This piece closes the front of a wind-up wooden toy robot's body, and the same piece should close the back. Heights are from a datum line 7 mm above the floor.
- Two upright side walls, 2.5 mm thick, stand with their middle planes 43 mm apart and end at 50.5 mm. Each has two tabs, 6 mm high and 2.5 mm long, centred at 5 and 37 mm.
- A level rail has a tab 8 mm wide and 2.5 mm thick, on the centre line at 2.3 mm.
- The joints must hold by themselves while a child's wood glue dries.
- Arms swing past on both sides, 27.9 mm from the centre line.
- The toes rise to 2.7 mm below the datum.
- Indoor use; 100,000 a year. The outline may change with each new character, without new tools.

The panel must suit a wooden toy, grip five tabs and change outline freely. Laser-cut 2.5 mm plywood does that without a tool, and its slots come out with square corners.

Each slot is 0.08 mm smaller than its tab both ways: 2.42 × 5.92 mm for the sides, 7.92 × 2.42 mm for the rail. That holds the joint while the glue dries. The panel is as thick as the tabs are long, so they end flush.

At 49.5 mm wide it leaves 2.0 mm of wood outside the side slots and stays 3.15 mm inside the arms. It runs from the datum to 50.5 mm, level with the side walls and clear of the toes. The thinnest strip, 1.1 mm, lies under the rail slot and needs care until the rail is in. The outline is symmetrical, so front and back are one piece.

The model, in build123d:

```python
"""Body panel. Front and back of the body."""

from build123d import *

PLY = 2.5
GRIP = 0.08  # slots are cut this much smaller than their tabs
TAB = 6
BODY_W, BODY_H = 49.5, 50.5
PANEL_R = 0.5
SIDE_X = 21.5  # middle plane of each side panel
SIDE_TABS = (5, 37)  # above the lower edge
RAIL_TAB, RAIL_UP = 8, 2.3


def slot(width, height):
    """The slot that grips a tab of these sizes."""
    Rectangle(width - GRIP, height - GRIP, mode=Mode.SUBTRACT)


def both_edges(span, height=0):
    """Places on a left and a right edge, pointing outward."""
    return Locations(Location((span / 2, height), 0), Location((-span / 2, height), 180))


ON_BASE = (Align.CENTER, Align.MIN)

with BuildPart() as panel:
    with BuildSketch():
        RectangleRounded(BODY_W, BODY_H, PANEL_R, align=ON_BASE)
        for height in SIDE_TABS:
            with both_edges(2 * SIDE_X, height):
                slot(PLY, TAB)
        with Locations((0, RAIL_UP)):
            slot(RAIL_TAB, PLY)
    extrude(amount=PLY / 2, both=True)

result = panel.part
```
